- Running surface for the oil seal of a conveyor drum. It stands still on a fixed shaft while the seal turns round it at 40 rpm.
- Depths run inward from the drum's end face. Shaft journal 24.98 mm; no oil may creep along it.
- Seal for a 30 mm surface: the dust lip touches near depth 7.5, the main lip at depth 12. The seal is in place first, and the sleeve is pushed through it from outside.
- Room from depth 6, where a cover follows, to the main bearing's inner ring at depth 16. At one end of the drum that ring needs 0.5 mm of free travel toward the sleeve. It can also slide 1.5 mm the other way, and the seal moves with it.
- Grit and salt water may get as far as the dust lip. 20,000 hours.
- 6,000 a year, two in each drum.

Grit under a lip wears a groove, so the surface must be hard as well as rust-resistant. Stainless 420 can be hardened to about 52 HRC, which the shaft's own soft stainless can't. But salt water pits it, and a lip that runs in grit calls for at least 55 HRC. So the sleeve is made of the nitrogen-alloyed stainless X30CrMoN15-1 (1.4108). It is hardened, deep-frozen and tempered below 200 °C, which gives about 58 HRC and keeps its resistance to salt. The steel is dear, but a sleeve weighs only 15 g. As a separate ring it can also be replaced.

It is 9.5 mm long: the 10 mm of room less the bearing's 0.5 mm of travel, so one sleeve serves both ends. The outside is 30 mm, plunge-ground, so that no spiral marks pump oil past the lip.

The inner end goes through the seal first. It tapers at 20° from 28.6 to 30 mm over 1.9 mm, which opens the lips without cutting them. With the bearing in its normal place, the full diameter reaches at least 1.6 mm past the main lip. If the bearing slides the whole 1.5 mm inward, only 0.1 mm is left before the taper. Heat alone doesn't take it that far: the 363 mm of core between the bearings, mostly aluminium, grow by 363 × 0.000023 × 75 = 0.6 mm from 20 to 95 °C. Even if the shell stayed cold, 1.0 mm would be left.

The bore is 24.94 mm, 0.04 tight on the journal, and sealed with adhesive. The wall of 2.5 mm is stiff enough to grind true.

The part in CadQuery (millimetres):

```python
"""Seal sleeve, stainless X30CrMoN15-1 at 58 HRC. z = 0 is its tapered inner end; z runs outward, against the brief's depths."""

import cadquery as cq

SHAFT_D = 25
SLEEVE_D = 30
SLEEVE_L = 9.5
SLEEVE_FIT = 0.04
MAIN_JOURNAL = SHAFT_D - 0.02
TIGHT_BORE = MAIN_JOURNAL - SLEEVE_FIT
SLEEVE_OUT = [
    (SLEEVE_D - 1.4, 0),
    (SLEEVE_D, 1.9),  # 20 degree lead-in for the lips
    (SLEEVE_D, SLEEVE_L - 0.3),
    (SLEEVE_D - 2 * 0.3, SLEEVE_L),
]
SLEEVE_IN = [
    (TIGHT_BORE + 2 * 0.5, SLEEVE_L),
    (TIGHT_BORE, SLEEVE_L - 0.5),
    (TIGHT_BORE, 0.5),
    (TIGHT_BORE + 2 * 0.5, 0),
]
outline = SLEEVE_OUT + SLEEVE_IN

result = (
    cq.Workplane("XZ")
    .polyline([(d / 2, z) for d, z in outline])
    .close()
    .revolve(360, (0, 0), (0, 1))
)
```
